Inside a closed vertical axis, this part joins the rail blocks to a tool plate outside. Datum: slide's middle on the rail-seat plane; x up, y left, z forward.

- Two rail blocks: tops at z = 16, centres x = ±21.5, y = -27.5, M3 holes 20 x 25.
- Belt clamp: top at z = 13, M3 at x = ±11, y = 4.2.
- Housing walls: inner faces y = ±46, up to z = 30.5. The front cover spans y = ±40, from z = 40 to 49, with screw heads to 50.7.
- Tool plate: 110 wide, M4 at x = ±15, y = ±49.5, two 4 mm dowels at x = 24.
- A 56 mm brake, from z = 13.5 forward, is centred at x = 65.5 at the top of travel.
- Buffers at z = 14.5 meet the lower end at y = -21 and the upper at y = -38.
- Balance spring: M4 anchor at x = -38, y = 35.
- Load: 5.5 kg, up to 99 mm forward.
- 300 a year.

The way out leads round the cover: over the housing's walls, under the cover's edges, then forward. I mill that path as one piece from 6061 plate, in two set-ups, so no joint lies between the rail blocks and the tool plate.

A 10 mm plate, 96 x 90 mm, lies on the blocks. At each side it steps up and out through the slot as a 7.5 mm wing, with 1 mm clear of wall and cover. Cheeks 11 mm thick and 60 mm long then rise to z = 51, just ahead of the cover's screw heads. They take the tool plate's M4 threads and dowels.

The load's moment, 54 N x 99 mm over blocks 43 mm apart, puts 124 N on each block.

A 57 mm round recess in the upper end clears the brake by 3 mm at the top of travel. Small pads reach down to z = 13 for the belt clamp and the two buffers.

CAD program (CadQuery, mm):

```python
"""Z carriage."""

import cadquery as cq

DOWN = (0, 0, -1)
BOTH = (-1, 1)
PITCH = {3: 0.5, 4: 0.7, 5: 0.8, 6: 1}
CORE = {3: 2.5, 4: 3.3, 5: 4.2, 6: 5}
CLEAR = {3: 3.4, 4: 4.5, 5: 5.5, 6: 6.6}
COUNTERBORE = {3: 6.5, 4: 8, 5: 10}
DOWEL_IN = 6
DOWEL_PRESS = 3.98
DOWEL_CORE = 3.8
RAIL_Y = 27.5
BLOCK_TOP = 13
Z_BLOCK_TOP, Z_BLOCK_GAP, Z_BLOCK_HOLES, Z_CARRIAGE_L = 16, 43, (20, 25), 96
IDLER_BUFFER_Y = -21
JAW_L = 30
JAW_SCREWS = [(-11, 4.2), (11, 4.2)]
Z_CARRIAGE_W, Z_WING, Z_CARRIAGE_SEAT, Z_CHEEK_L, Z_CHEEK_T, Z_CHEEK_TOP = 90, (31.5, 39), 23, 60, 11, 51
Z_CARRIAGE_TOP, Z_RISER = 26, 34
Z_PAD_L, Z_PAD_W, Z_BUFFER_Y = 4.5, 14, -38  # where the buffers meet the carriage; the upper one stands beside the brake
SPRING_LOW = -38
SPRING_Y = 35
BRAKE_ROOM_X, BRAKE_ROOM_D = 60.5, 57  # the carriage's hollow, from its middle
PLATE_W = 110
PLATE_SCREWS = (PLATE_W - Z_CHEEK_T, 30)
PLATE_DOWELS = [(i * PLATE_SCREWS[0] / 2, 24) for i in BOTH]


def grid(a, b):
    """The four corners of an a x b pattern about the origin."""
    return [(i * a / 2, j * b / 2) for i in BOTH for j in BOTH]


def shifted(points, x, y=0):
    return [(a + x, b + y) for a, b in points]


def level(z):
    return cq.Workplane("XY", origin=(0, 0, z))


def block(x0, x1, y0, y1, z0, z1):
    return cq.Workplane("XY", origin=((x0 + x1) / 2, (y0 + y1) / 2, (z0 + z1) / 2)).box(abs(x1 - x0), abs(y1 - y0), abs(z1 - z0))


block_screws = [p for i in BOTH for p in shifted(grid(*Z_BLOCK_HOLES), i * Z_BLOCK_GAP / 2, -RAIL_Y)]

# the wings pass between the housing's walls and the cover's lips
carriage = (
    cq.Workplane("YZ")
    .polyline([
        (-Z_CARRIAGE_W / 2, Z_BLOCK_TOP),
        (Z_CARRIAGE_W / 2, Z_BLOCK_TOP),
        (Z_CARRIAGE_W / 2, Z_WING[0]),
        (PLATE_W / 2, Z_WING[0]),
        (PLATE_W / 2, Z_WING[1]),
        (Z_RISER, Z_WING[1]),
        (Z_RISER, Z_CARRIAGE_TOP),
        (-Z_RISER, Z_CARRIAGE_TOP),
        (-Z_RISER, Z_WING[1]),
        (-PLATE_W / 2, Z_WING[1]),
        (-PLATE_W / 2, Z_WING[0]),
        (-Z_CARRIAGE_W / 2, Z_WING[0]),
    ])
    .close()
    .extrude(Z_CARRIAGE_L / 2, both=True)
)
for j in BOTH:
    carriage = carriage.union(block(-Z_CHEEK_L / 2, Z_CHEEK_L / 2, j * (PLATE_W / 2 - Z_CHEEK_T), j * PLATE_W / 2, Z_WING[1], Z_CHEEK_TOP))
carriage = carriage.union(block(-JAW_L / 2, JAW_L / 2, 0, 10, BLOCK_TOP, Z_BLOCK_TOP))  # pad for the belt clamp
for i, y in zip(BOTH, (IDLER_BUFFER_Y, Z_BUFFER_Y)):
    carriage = carriage.union(block(i * (Z_CARRIAGE_L / 2 - Z_PAD_L), i * Z_CARRIAGE_L / 2, y - Z_PAD_W / 2, y + Z_PAD_W / 2, BLOCK_TOP, Z_BLOCK_TOP))
carriage = carriage.cut(
    level(Z_BLOCK_TOP).center(BRAKE_ROOM_X, 0).circle(BRAKE_ROOM_D / 2).extrude(Z_CARRIAGE_TOP - Z_BLOCK_TOP)
)

carriage = (
    carriage.copyWorkplane(level(Z_WING[1]))
    .pushPoints(block_screws + JAW_SCREWS)
    .cboreHole(CLEAR[3], COUNTERBORE[3], Z_WING[1] - Z_CARRIAGE_SEAT, Z_WING[1] - BLOCK_TOP)
)
carriage = (
    carriage.copyWorkplane(level(Z_CHEEK_TOP))
    .pushPoints(grid(*PLATE_SCREWS[::-1]))
    .cboreHole(CORE[4], 4, 10, 10 + 3 * PITCH[4])
)
# Blind and reamed; a pressed pin stops on the step.
carriage = (
    carriage.copyWorkplane(level(Z_CHEEK_TOP))
    .pushPoints([(y, x) for x, y in PLATE_DOWELS])
    .cboreHole(DOWEL_CORE, DOWEL_PRESS, DOWEL_IN, DOWEL_IN + 1)
)
carriage = (
    carriage.copyWorkplane(cq.Workplane(cq.Plane((SPRING_LOW, SPRING_Y, Z_BLOCK_TOP), (1, 0, 0), DOWN)))
    .pushPoints([(0, 0)])
    .cboreHole(CORE[4], 4, 6.5, 6.5 + 3 * PITCH[4])
)

result = carriage
```
